Millimetres; z = 0 is the plate's rim face toward the cover, motor toward +z. "Quarters" are 45°, 135°, 225°, 315°.
- Closes a motor, holds its rear bearing, cools its power board. 1,000 a year.
- Stator housing: face z 6.8, bore 66; 2.5 dowel, radius 37, 165°; M2.5 screws, radius 36.5, quarters, 4.5 heads seated at z 4.15.
- Bearing 25 × 32 × 4 from z 7.4, sliding on a 1.4 high wave spring; 17 N radial, 16 N axial. Its 25 mm shaft runs on through the plate to the rear. Rotor starts at z 12.3.
- Phase board, 63.4 × 39: solder to z 7.4. Its pins pass in 5 mm bushes: radius 28 at 95°, 178°, 265°; radius 27 at 336°.
- Power board: face z 3.6, diameter 63.6; tabs to radius 37.8 about 0°, 93°, 180°, 267°; M2 spacers, radius 29, quarters; pads squeezed to 0.55; plug tails to z 4.6, radius 34.6, ±26°.
- Cover: inside 76.8; posts seated at z −1, M2 screws through them with heads at z −2.5, radius 35.2, 55°, 145°, 215°, 305°.

One piece has to locate a bearing and draw heat from a board, so it is 6061 aluminium, turned and then milled. The 65.96 mm spigot and the bearing seat come from one chucking, which keeps the shaft in line with the stator.

The seat is 32.03 mm, so the outer ring can slide under its spring. The hub round it is 36 mm outside and ends at z = 11.7, 0.6 mm short of the rotor. A recess down to z = 6.5 clears the phase board's solder by 0.9 mm.

On the rear the board rests on seats at z = 3.6, while the floor lies at 4.15; the difference squeezes the pads to 0.55 mm. Between floor and recess 2.35 mm of metal remains to spread the heat. Four milled bays let the board's tabs reach outward and leave four lugs for the cover and case screws. Two pockets, 1.5 mm deep, keep the live plug tails 1 mm off the metal.

The model, in FreeCAD:

```python
"""Rear plate."""

import FreeCAD as App
import Part
from FreeCAD import Vector
from math import cos, radians, sin

CASE_D = 80
COVER_H = 13.8
PLATE_H = 6.8
SEAM = 0.15
LEAD_IN = 0.3
EDGE = 0.2
PLATE_Z = COVER_H
PITCH = {2: 0.4, 2.5: 0.45, 3: 0.5}  # ISO metric coarse
COVER_THREAD = (2, 4.4)
DRILL_PAST, SINK = 2, 0.15  # pitches drilled past a thread, and its countersink a side
SMALL_SCREW = (2, 5, 3.8, 1.5)
TIE_CLEAR = 2.9
TIE_HEAD = 5
TIE_R, QUARTERS = 36.5, (45, 135, 225, 315)
DOWEL_D = 2.5
DOWEL_HOLE = 2.48
DOWEL_R = 37
DOWEL_ANGLE = 165
SPIGOT_H = 1.2
SPIGOT_PLAY = 0.04
SHOULDER_D = 66
BEAD_R = 27
REAR_BEARING, REAR_BEARING_Z = (25, 32, 4), 21.2  # 6705
REAR_SEAT_PLAY = 0.03
WAVE_ROOM = 1.4
HUB_D, HUB_OVER, PLATE_HOLE_D = 36, 0.3, 27
RECESS, RECESS_DEPTH = (37, 64), 0.3
SEAT_BORE, LUG_BORE, LUG_H = 52, 64.8, 1
BAY_R, BAY_CORNER = 35.4, 3
BAYS = ((-32, 32), (64.5, 122), (154.5, 205.5), (238, 295.5))
COVER_SCREW_R, COVER_SCREWS = 35.2, (55, 145, 215, 305)
LEAD_R, LEAD_ANGLES, LEAD_WAY_D = 28, (95, 178, 265), 5
PIN_POCKET_W, PIN_POCKET_DEPTH = 5, 1.5
POWER_Z = 15.8
POWER_T = 1.6
SENSE_ANGLE = 336
SPACER_R = 29
PAD_GAP = 0.55
PLUG_R = 34.6
PLUG_ANGLES = (-26, 26)
PLUG_PITCH = 5
WALL = 1.6
COVER_PLAY = 0.4
REAR_SEAT_D = REAR_BEARING[1] + REAR_SEAT_PLAY
SEAT = POWER_Z + POWER_T - PLATE_Z
FLOOR = SEAT + PAD_GAP
RECESS_FLOOR = PLATE_H - RECESS_DEPTH
HUB_TOP = REAR_BEARING_Z + REAR_BEARING[2] + HUB_OVER - PLATE_Z
WAVE_SEAT = REAR_BEARING_Z - WAVE_ROOM - PLATE_Z
REGISTER_D = CASE_D - 2 * WALL - COVER_PLAY
PLATE_POCKET = [(PLATE_HOLE_D, FLOOR, EDGE), (SEAT_BORE, FLOOR), (SEAT_BORE, SEAT), (LUG_BORE, SEAT), (LUG_BORE, -LUG_H, EDGE)]
PLATE_REAR = [(REGISTER_D, -LUG_H, LEAD_IN), (REGISTER_D, 0), (CASE_D, 0, SEAM)]
PLATE_FRONT = [(CASE_D, PLATE_H, SEAM), (SHOULDER_D - SPIGOT_PLAY, PLATE_H), (SHOULDER_D - SPIGOT_PLAY, PLATE_H + SPIGOT_H, LEAD_IN),
               (HUB_D, PLATE_H + SPIGOT_H), (HUB_D, HUB_TOP, LEAD_IN)]
PLATE_BORE = [(REAR_SEAT_D, HUB_TOP, LEAD_IN), (REAR_SEAT_D, WAVE_SEAT), (PLATE_HOLE_D, WAVE_SEAT, EDGE)]

UP, DOWN = Vector(0, 0, 1), Vector(0, 0, -1)
THROUGH = CASE_D  # longer than any hole


def polar(r, angle, z=0):
    return Vector(r * cos(radians(angle)), r * sin(radians(angle)), z)


def half_section(corners):
    """The half section of a round piece, from (diameter, z) corners; a third size chamfers the corner."""
    at = [Vector(c[0] / 2, 0, c[1]) for c in corners]
    points = []
    for i, corner in enumerate(corners):
        if len(corner) == 3:
            for neighbour in (at[i - 1], at[(i + 1) % len(at)]):
                points.append(at[i] + (neighbour - at[i]).normalize() * corner[2])
        else:
            points.append(at[i])
    return Part.Face(Part.makePolygon(points + points[:1]))


def bay(first, last, reach, corner, z=0):
    """A sector between two angles, out to reach, grown by its corner radius."""
    start = SEAT_BORE / 2 - BAY_CORNER
    sides = Part.makePolygon([polar(reach, first), polar(start, first), polar(start, last), polar(reach, last)])
    rim = Part.Arc(polar(reach, last), polar(reach, (first + last) / 2), polar(reach, first)).toShape()
    sector = Part.Face(Part.Wire(sides.Edges + [rim]))
    return sector.makeOffset2D(corner).translated(Vector(0, 0, z))


def pin_pocket(angle):
    """A slot across the radius at an angle."""
    w, p = PIN_POCKET_W / 2, PLUG_PITCH / 2
    a, b = Vector(PLUG_R + w, -p, FLOOR), Vector(PLUG_R + w, p, FLOOR)
    c, d = Vector(PLUG_R - w, p, FLOOR), Vector(PLUG_R - w, -p, FLOOR)
    slot = Part.Wire([
        Part.LineSegment(a, b).toShape(),
        Part.Arc(b, Vector(PLUG_R, p + w, FLOOR), c).toShape(),
        Part.LineSegment(c, d).toShape(),
        Part.Arc(d, Vector(PLUG_R, -p - w, FLOOR), a).toShape(),
    ])
    pocket = Part.Face(slot).extrude(Vector(0, 0, PIN_POCKET_DEPTH))
    return pocket.rotated(Vector(0, 0, 0), UP, angle)


def countersunk(radius, sink_radius, depth, at, way):
    """A hole with a 90 degree countersink, drilled from a point."""
    sink = sink_radius - radius
    cone = Part.makeCone(sink_radius, radius, sink, at, way)
    return cone.fuse(Part.makeCylinder(radius, depth - sink, at + way * sink, way))


def drilled_depth(thread):
    size, depth = thread
    return depth + DRILL_PAST * PITCH[size]


def drill_size(thread):
    return thread[0] - PITCH[thread[0]]


def phase_pads(z):
    return [polar(LEAD_R, a, z) for a in LEAD_ANGLES]


def lead_ways(z):
    return [*phase_pads(z), polar(BEAD_R, SENSE_ANGLE, z)]


part = half_section(PLATE_POCKET + PLATE_REAR + PLATE_FRONT + PLATE_BORE).revolve(Vector(0, 0, 0), UP, 360)

# room for the phase ring board and the coils' ends
base = Vector(0, 0, RECESS_FLOOR)
recess = Part.makeCylinder(RECESS[1] / 2, RECESS_DEPTH + SPIGOT_H, base)
part = part.cut(recess.cut(Part.makeCylinder(RECESS[0] / 2, RECESS_DEPTH + SPIGOT_H, base)))

for first, last in BAYS:  # four bays leave four lugs and the power board's seats
    part = part.cut(bay(first, last, BAY_R, BAY_CORNER, FLOOR).extrude(DOWN * (FLOOR + LUG_H)))
    part = part.cut(bay(first, last, CASE_D / 2, BAY_CORNER).extrude(DOWN * LUG_H))
part = part.removeSplitter()

for a in PLUG_ANGLES:  # room for the power plugs' pins
    part = part.cut(pin_pocket(a))

for a in QUARTERS:
    at = polar(TIE_R, a, -LUG_H)
    part = part.cut(Part.makeCylinder(TIE_HEAD / 2, FLOOR + LUG_H, at, UP))
    part = part.cut(Part.makeCylinder(TIE_CLEAR / 2, THROUGH, at, UP))

for a in COVER_SCREWS:
    at = polar(COVER_SCREW_R, a, -LUG_H)
    part = part.cut(countersunk(COVER_THREAD[0] / 2, COVER_THREAD[0] / 2 + SINK, COVER_THREAD[1], at, UP))
    part = part.cut(Part.makeCylinder(drill_size(COVER_THREAD) / 2, drilled_depth(COVER_THREAD), at, UP))

for a in QUARTERS:
    at = polar(SPACER_R, a, SEAT)
    part = part.cut(countersunk(SMALL_SCREW[0] / 2, SMALL_SCREW[0] / 2 + SINK, THROUGH, at, UP))

for at in lead_ways(RECESS_FLOOR):
    part = part.cut(countersunk(LEAD_WAY_D / 2, LEAD_WAY_D / 2 + LEAD_IN, THROUGH, at, DOWN))

at = polar(DOWEL_R, DOWEL_ANGLE, PLATE_H)
part = part.cut(countersunk(DOWEL_HOLE / 2, DOWEL_D / 2 + LEAD_IN, THROUGH, at, DOWN))

result = part.removeSplitter()
Part.show(result)
```
